At the wrist end of a robot's levelling link, an eye has to house a spherical plain bearing: 12 mm bore, outer ring 22 mm across and 7 wide, ball 10 wide. Heights are from the bearing's middle, which lies on the axis of the link's tube. The tube, 19.05 mm across, comes from one side and is welded on. From below a 16 mm pin rises to -5 mm and goes on through the ball at 12 mm; a thin M10 x 1 nut, 16 mm across flats, clamps the ball from above and needs room for its socket wrench. The face of the wrist's post lies at -14 mm. A screwed cap, cut to suit the eye, will close the top and keep the outer ring in. The link carries up to 3.4 kN, and the eye tilts a little on its ball. 100 robots a year have one each.

Its outside and its three bores share one axis, so it is turned, from S235 because the tube is welded to it. The seats are bored after welding, when the heat can no longer pull them out of true.

The eye is 38 mm across and reaches from -12 to +18 mm, which leaves 2 mm to the post. From the top down it has three bores:

- 24 mm, 14.5 deep: room for the wrench, and afterwards for the cap's spigot, which reaches down to the outer ring.
- 22 mm, 7 deep: the bearing's seat.
- 18 mm, through: the shoulder under the outer ring. It leaves 1 mm round the 16 mm pin, so the eye can tilt.

The tube's socket is 19.1 mm wide and 4 deep, which still leaves 4 mm of wall behind the bearing. Four M3 threads for the cap stand on a 31 mm circle, in the middle of the 7 mm rim.

The part in build123d (millimetres):

```python
"""Front eye. The bearing's middle, from which the brief counts heights, is at Z = 98 here; the tube comes from -X."""

from functools import cache
from math import cos, radians, sin
from build123d import *

def polar(radius, angle, centre=(0, 0)):
    return centre[0] + radius * cos(radians(angle)), centre[1] + radius * sin(radians(angle))


def circle_of(radius, count, first=0, centre=(0, 0)):
    return [polar(radius, first + 360 * k / count, centre) for k in range(count)]


LEAD_IN = 0.5
PITCH = {3: 0.5, 4: 0.7, 5: 0.8, 6: 1, 8: 1.25, 10: 1.5, 12: 1.75, 20: 2.5}
TAP_DRILL = {3: 2.5, 4: 3.3, 5: 4.2, 6: 5, 8: 6.8, 10: 8.5, 12: 10.2}
LINK_PLANE = 98
TUBE_SOCKET = 4
FRONT_EYE_R = 19
FRONT_EYE = (86, 116)
POST_BEARING = (12, 22, 7)
FRONT_EYE_MOUTH = (24, FRONT_EYE[1] - LINK_PLANE - POST_BEARING[2] / 2)  # diameter and depth; it takes the nut's socket, then the cap's spigot
SMALL_CAP_SCREWS = circle_of(15.5, 4, 45)
DOWN = (Align.CENTER, Align.CENTER, Align.MAX)


def outline(*corners):
    """A polygon; a third number rounds that corner."""
    area = sum(a[0] * b[1] - b[0] * a[1] for a, b in zip(corners, corners[1:] + corners[:1]))
    with BuildSketch(mode=Mode.PRIVATE) as sketch:
        Polygon(*[c[:2] for c in (corners if area > 0 else corners[::-1])], align=None)
        for x, y, radius in (c for c in corners if len(c) == 3):
            fillet(sketch.vertices().sort_by_distance((x, y, 0))[0], radius)
    return sketch.sketch


def turned(*profile):
    """A body of revolution about Z, from its half section (radius, height)."""
    with BuildPart(mode=Mode.PRIVATE) as body:
        revolve(Plane.XZ * outline(*profile), Axis.Z)
    return body.part


def places(frame, points, height=0):
    """Places on a frame, at a height above it."""
    return [frame * Pos(x, y, height) for x, y in points]


def drill(spots, diameter, depth, above=0):
    """Plain holes, down each place's Z."""
    with Locations(*[spot * Pos(0, 0, above) for spot in spots]):
        Cylinder(diameter / 2, depth + above, align=DOWN, mode=Mode.SUBTRACT)


def tap(spots, size, depth, through=False, above=0):
    """Tapped holes; a blind one is drilled three pitches deeper."""
    drill(spots, size, depth, above)
    if not through:
        drill(spots, TAP_DRILL[size], depth + 3 * PITCH[size])


def seat(spots, diameter, depth):
    """Fitting bores with a lead-in."""
    r = diameter / 2
    cutter = turned((0, 0), (r + LEAD_IN, 0), (r, -LEAD_IN), (r, -depth), (0, -depth))
    with Locations(*spots):
        add(cutter, mode=Mode.SUBTRACT)


TOP = Location()
BACK = Location(Plane((0, 0, 0), (0, -1, 0), (-1, 0, 0)))


@cache
def make_front_eye():
    (low, top), r = FRONT_EYE, FRONT_EYE_R
    with BuildPart() as eye:
        add(turned((9, low), (r - 1, low), (r, low + 1), (r, top - LEAD_IN), (r - LEAD_IN, top), (9, top)))
        seat([Pos(0, 0, top)], *FRONT_EYE_MOUTH)
        seat([Pos(0, 0, top - FRONT_EYE_MOUTH[1])], *POST_BEARING[1:])
        drill([BACK * Pos(0, LINK_PLANE, r)], 19.1, TUBE_SOCKET)
        tap(places(TOP, SMALL_CAP_SCREWS, top), 3, 6)
    return eye.part


result = make_front_eye()
```
